Inside a robot's nodding head, this part ties the left end of the tilt shaft to the head's plastic shells. From the head's centre on the tilt axis (x left, y rearward, z up), the shaft ends at x = 52 with an M4 thread, and a gear wheel beside it, to be fixed at y = ±14, has three gate marks on its end at radius 5.3, at 60°, 180° and 300° from y towards z. The face bears at y = −47 on the point x = 32, z = 12.5; the rear shell bears at y = 47, with a boss at x = 36, z = 29 and a 5.2 mm peg at z = −10. An ear cap plugs into two rubber grommets for 9 mm holes in 2 mm sheet, at y = ±24. A clutch 32 mm from the axis reaches x = 50.7 and must pass. The torque is at most 0.87 N·m; 2,000 a year.

The grommets ask for 2 mm sheet, and all the joints lie on three flat faces. That makes a laser-cut S235 blank with one tab bent in at each end, zinc plated.

The main face lies at x = 52 to 54, just outside the clutch. It has a 4.5 mm hole for the shaft's screw, two 3.4 mm holes for the gear's and two 9 mm holes for the grommets. Three 2 mm holes make room for the gear's gate marks, so the wheel seats flat.

The front tab carries a pressed-in M3 nut, because the face is screwed on from outside. The rear tab has a screw hole and a 5.4 mm hole for the peg, which keeps the shell from turning on its screw.

If the tabs alone share the torque, each takes 0.87 N·m / 94 mm = 9 N. On a tab 12 mm high that is about 4 MPa.

The part in CadQuery (millimetres):

```python
"""Left cheek."""

import math
import cadquery as cq

SHEET = 2
CLEAR_D = 3.4
EYE_AT = (32, -66, 12.5)
CHEEK_X = 52
CHEEK_HALF = 47
REAR_SCREW = (36, 29)
REAR_PEG_Z = -10
EAR_PEG_Y = 24
EAR_GROMMET = (6, 9, 12)
GATE_ANGLES = (60, 180, 300)
TILT_GATE_R = 5.3
TILT_SCREW_R = 14
SIDES = (1, -1)


def polar(radius, angle):
    return radius * math.cos(math.radians(angle)), radius * math.sin(math.radians(angle))


CLEAR = {3: 3.4, 4: 4.5, 5: 5.5}
CLINCH = {3: 4.2, 4: 5.4, 5: 6.4}

x, y, eye = CHEEK_X + SHEET, CHEEK_HALF, EYE_AT[2]  # outer faces of the sheet
bend = 2 * SHEET  # outside radius; the inside radius is one thickness

outline = (
    cq.Workplane("YZ")
    .polyline([
        (-50, eye + 6), (-50, eye - 6), (-40, eye - 6), (-36, -10), (30, -10),
        (38, REAR_PEG_Z - 7), (50, REAR_PEG_Z - 7), (50, REAR_SCREW[1] + 6),
        (38, REAR_SCREW[1] + 6), (18, eye + 6),
    ])
    .close()
    .extrude(60)
)

# A strip of sheet with a flange at the front and at the rear
folded = (
    cq.Workplane("XY")
    .moveTo(EYE_AT[0] - 6, -y)
    .lineTo(x - bend, -y)
    .tangentArcPoint((x, -y + bend), relative=False)
    .lineTo(x, y - bend)
    .tangentArcPoint((x - bend, y), relative=False)
    .lineTo(REAR_SCREW[0] - 7, y)
    .lineTo(REAR_SCREW[0] - 7, y - SHEET)
    .lineTo(x - bend, y - SHEET)
    .tangentArcPoint((x - SHEET, y - bend), relative=False)
    .lineTo(x - SHEET, -y + bend)
    .tangentArcPoint((x - bend, -y + SHEET), relative=False)
    .lineTo(EYE_AT[0] - 6, -y + SHEET)
    .close()
    .extrude(40, both=True)
)

part = folded.intersect(outline)

# Axle, ear grommets and tilt drive
part = (
    part.copyWorkplane(cq.Workplane("YZ", origin=(x, 0, 0)))
    .pushPoints([(0, 0)])
    .hole(CLEAR[4], SHEET)
    .pushPoints([(way * EAR_PEG_Y, 0) for way in SIDES])
    .hole(EAR_GROMMET[1], SHEET)
    .pushPoints([(way * TILT_SCREW_R, 0) for way in SIDES])
    .hole(CLEAR_D, SHEET)
    .pushPoints([polar(TILT_GATE_R, angle) for angle in GATE_ANGLES])
    .hole(SHEET, SHEET)  # room for the vestiges of the wheel's gates
)

# Front flange
part = (
    part.copyWorkplane(cq.Workplane("XZ", origin=(0, -y, 0)))
    .pushPoints([(EYE_AT[0], eye)])
    .hole(CLINCH[3], SHEET)
)

# Rear flange
part = (
    part.copyWorkplane(cq.Workplane("XZ", origin=(0, y - SHEET, 0)))
    .pushPoints([REAR_SCREW])
    .hole(CLEAR_D, SHEET)
    .pushPoints([(REAR_SCREW[0], REAR_PEG_Z)])
    .hole(5.4, SHEET)
)

result = part
```
